Needed: a lever for a car door latch, pulled by the inside handle's wire. It pushes the opening mechanism through a sliding stud, which a child lock can move out of reach.

Measured from its pivot, a 5 mm stud, with angles counter-clockwise:

- It turns 38° clockwise from rest.
- Wire nipple: 4 mm peg, 29 mm out at 109° at rest.
- Sliding stud: 4 mm diameter, carried by this lever. At rest it moves along the 33° line between 15.4 and 31.0 mm out.
- One fixed 6 mm stud, 18 mm out at 133°, must stop the lever at both ends of its travel.
- A return spring's hook pushes counter-clockwise, 14 mm out, beside the sliding stud's track.
- Height available: 1.7 mm.
- Wire load 50 N, or 250 N when wrenched.

Quantity: 200,000 a year, for 100,000 pulls each.

Three things act on the lever in three directions, so it has three arms, each 8.6 mm wide, on one flat 1.5 mm blank. The steel is 16MnCr5, case hardened for the sliding stud, zinc plated and baked.

The wire's arm rests against the fixed stud. A short arm at 195° reaches the same stud from the other side after 38°, so one stop serves both ends.

The third arm has a slot 4.2 mm wide, its end centres at 15 and 31.5 mm. That covers the stud's travel with a little to spare and leaves 2.2 mm of steel on each side. The spring's hook bears on this arm's flank.

A wrenched handle loads the wire's arm most where it leaves the hub: 250 N × 23.7 mm / 18.5 mm³ = 320 MPa, which the hardened steel carries. The arms are blended into the hub with 1.2 mm radii.

CAD program (FreeCAD, mm):

```python
"""Inside lever. The stop stud stands between the cable's arm and a short one; the child lock's stud slides in the third."""

from math import asin, cos, degrees, radians, sin

import FreeCAD as App
import Part
from FreeCAD import Vector

THIN = 1.5
TURN = 38
ARM_W = 8.6
PIN_HOLE = 4.2
STUD_D = 5
STOP_D = 6
STOP_R = 18
ASIDE = degrees(asin((ARM_W + STOP_D) / 2 / STOP_R))  # between the stop stud and an arm that touches it
OUTSIDE_ARM = (30, 195)
SLOT_ARM = (31.5, 33)
STOP_AIM = OUTSIDE_ARM[1] - TURN - ASIDE
INSIDE_ARM = (29, STOP_AIM - ASIDE)


def polar(r, angle):
    return r * cos(radians(angle)), r * sin(radians(angle))


def disc(d, at=(0, 0)):
    return Part.makeCylinder(d / 2, THIN, Vector(at[0], at[1], 0))


def bar(start, end, angle, width):
    r = width / 2
    outline = [
        Part.LineSegment(Vector(start, -r, 0), Vector(end, -r, 0)),
        Part.Arc(Vector(end, -r, 0), Vector(end + r, 0, 0), Vector(end, r, 0)),
        Part.LineSegment(Vector(end, r, 0), Vector(start, r, 0)),
        Part.Arc(Vector(start, r, 0), Vector(start - r, 0, 0), Vector(start, -r, 0)),
    ]
    face = Part.Face(Part.Wire([curve.toShape() for curve in outline]))
    return face.extrude(Vector(0, 0, THIN)).rotated(Vector(0, 0, 0), Vector(0, 0, 1), angle)


def arm(length, angle):
    return bar(0, length, angle, ARM_W)


piece = disc(10.6).multiFuse([
    arm(*INSIDE_ARM),
    arm(STOP_R - 1, OUTSIDE_ARM[1]),
    arm(*SLOT_ARM),
]).removeSplitter()

# the inner corners between the arms and the hub
near_hub = App.BoundBox(-8, -8, -1, 8, 8, THIN + 1)
corners = [
    edge for edge in piece.Edges
    if edge.BoundBox.ZLength > THIN / 2 and near_hub.isInside(edge.CenterOfMass)
]
piece = piece.makeFillet(1.2, corners)

result = (
    piece.cut(disc(STUD_D + 0.1))
    .cut(disc(PIN_HOLE, polar(*INSIDE_ARM)))
    .cut(bar(15, SLOT_ARM[0], SLOT_ARM[1], PIN_HOLE))
)
Part.show(result)
```
